In a vacuum glass lifter a linear actuator tilts the pane by turning a 50 mm square cross tube. Two of these parts, side by side with 22 mm between them, carry the actuator's force to that tube. From the tube's centre, with the pane upright, the actuator's 16 mm pin lies 178 mm toward the operator and 49 mm down. The rod's eye between the two is 21 mm wide. At its limit the actuator pushes or pulls 7 kN, shared by the pair. The yearly need is 120.

Each lever takes 3.5 kN in its own plane, so a flat plate on edge does the job. I laser cut it from 8 mm S355.

The plate closes round the cross tube instead of butting against one face. The tilt torque then enters all four sides, through a weld all round. The opening is 50.6 mm square, so that it slides over the tube, and is set 0.3 mm low so that the lever rests on the tube's top in the jig. Around it the plate is 76 mm across, and it tapers to an eye of 18 mm radius, which leaves 10 mm of steel round the pin.

An 18 mm wide slot lies between eye and tube. At its middle the plate is about 64 mm deep, and 3.5 kN × 91 mm gives roughly 60 MPa there. The eyes of a pair are reamed together after welding, because the pin must pass through both.

The model, in CadQuery:

```python
"""Tilt lever."""

import math

import cadquery as cq

BIG = 50
PLATE_T = 8
PIN_D = 16
TUBE_X = -16
LEVER_PIN = (162, -49)
LEVER_EYE_R = 18
LEVER_SLOT = ((54, -14), (88, -27))
LEVER_SLOT_W = 18
LEVER_HOLE, LEVER_ROOT = BIG + 0.6, 76  # the levers close round the cross tube, and are welded all round


def tilt_lever(thickness):
    """From its eye."""
    root = cq.Vector(TUBE_X, 0) - cq.Vector(*LEVER_PIN)
    reach = LEVER_ROOT / 2 - LEVER_EYE_R
    corners = [(root.x + x * reach, root.y + y * reach) for x, y in ((1, 1), (-1, 1), (-1, -1))]
    lever = cq.Workplane("XY").polyline([(0, 0), *corners]).close().offset2D(LEVER_EYE_R).extrude(thickness)

    first, second = (cq.Vector(*end) - cq.Vector(*LEVER_PIN) for end in LEVER_SLOT)
    middle, run = (first + second) * 0.5, second - first
    slot = (
        cq.Workplane("XY")
        .moveTo(middle.x, middle.y)
        .slot2D(run.Length + LEVER_SLOT_W, LEVER_SLOT_W, math.degrees(math.atan2(run.y, run.x)))
        .extrude(thickness)
    )

    tube_hole = (
        cq.Workplane("XY")
        .moveTo(root.x, root.y - (LEVER_HOLE - BIG) / 2)  # in the jig it lies on the tube's top
        .rect(LEVER_HOLE, LEVER_HOLE)
        .extrude(thickness)
        .edges("|Z")
        .fillet(5)
    )

    eye_hole = cq.Workplane("XY").circle(PIN_D / 2).extrude(thickness)
    return lever.cut(slot).cut(tube_hole).cut(eye_hole)


result = tilt_lever(PLATE_T)
```
